An arm rides up and down a column on a carriage pulled by an open toothed belt. We need a clamp that joins the belt's two ends to the carriage.

The belt is HTD 5M, 12 mm wide, with a back 1.7 mm thick and teeth 2.1 mm high. It lies with its back on the carriage plate. It is tensioned to 250 N at rest, and the drive adds up to 230 N in either direction.

Measured from the clamp's centre, the plate has four 3.4 mm holes at ±16 mm along the belt and ±9 mm across. It is 10 mm thick, and screws enter from behind. Its edge is 13.5 mm to one side. A bracket lies 33 mm above the centre, and the belt's returning run passes 24 mm in front of the plate.

The clamp is fitted from the front, in a narrow column. Ten a year.

Friction alone is a poor hold for a belt end that may see 250 + 230 = 480 N, so the clamp grips the teeth. Twelve grooves at 5 mm pitch take six teeth of each end, which butt in the middle. Each tooth carries 80 N, or 80 / (12 x 1.65) = 4.0 MPa on the 1.65 mm of its flank that the grooves' rounded edges leave.

The block is 62 x 26 x 8 mm, milled from 6061-T6 from one side; the back is only faced. A channel 13 mm wide and 1.7 mm deep matches the belt's back. The clamp's rims therefore land on the plate just as the belt is held, and the screws can't crush it. The grooves go 2.1 mm deeper and leave 4.2 mm of metal.

The grooves are 3.2 mm wide, and a tooth is about 3 mm wide right up to the belt's edges. Corners of 1.5 mm would narrow the grooves to 2.4 mm there and pinch it, so a 1.5 mm cutter takes them down to 0.75 mm, which leaves 3.1 mm. Sharp edges on the lands between the grooves would bite into the teeth's rounded roots, so a 1 mm ball cutter rounds them to 0.45 mm. The radius that it leaves along the channel's sides lies beside the belt.

Four M3 threads go right through the block outside the channel. With screws from behind, no key has to be turned in front of the clamp inside the column.

CAD program (CadQuery, mm):

```python
"""Belt clamp. The long belt's ends butt in it, each held by six teeth. Along x as the belt runs, the carriage above it."""

import cadquery as cq

BELTS = {3: (0.38, 1.9, 1.22, 1.2), 5: (0.57, 3.2, 2.1, 1.7)}  # HTD pitch: pitch line over the rim, groove width and depth, belt's back
TIP_R = {3: 0.3, 5: 0.45}  # on the lands between the grooves
LIFT_BELT_Y = (31, 43)
CLAMP_Z, CLAMP_L, CLAMP_TEETH = -27, 62, 12
CLAMP_SCREWS = [(y, CLAMP_Z + z) for y in (28, 46) for z in (-16, 16)]


def block(x, y, z):
    """A box between the given limits."""
    return cq.Workplane("XY", origin=(x[0], y[0], z[0])).box(x[1] - x[0], y[1] - y[0], z[1] - z[0], centered=False)


def span(size, middle=0):
    return middle - size / 2, middle + size / 2


gap, half = BELTS[5][3], (LIFT_BELT_Y[1] - LIFT_BELT_Y[0]) / 2 + 0.5
(width, depth), tip = BELTS[5][1:3], TIP_R[5]
teeth = [5 * (k - (CLAMP_TEETH - 1) / 2) for k in range(CLAMP_TEETH)]
sides = [-CLAMP_L / 2, *(side for x in teeth for side in span(width, x)), CLAMP_L / 2]

clamp = block(span(CLAMP_L), span(26), (-8, 0)).edges("|Z").fillet(1)
clamp = clamp.cut(block(span(CLAMP_L), span(2 * half), (-gap - tip, 0)))
for x in teeth:
    clamp = clamp.cut(block(span(width, x), span(2 * half), (-gap - depth, 0)).edges("|Z").fillet(0.75))
for land in zip(sides[::2], sides[1::2]):  # up to the belt's back, their edges rounded for the teeth's roots
    clamp = clamp.union(block(land, span(2 * half), (-gap - depth - 1, -gap)).edges("|Y").fillet(tip))

result = (
    clamp.copyWorkplane(cq.Workplane("XY"))
    .pushPoints([(z - CLAMP_Z, y - sum(LIFT_BELT_Y) / 2) for y, z in CLAMP_SCREWS])
    .hole(3)
)
```
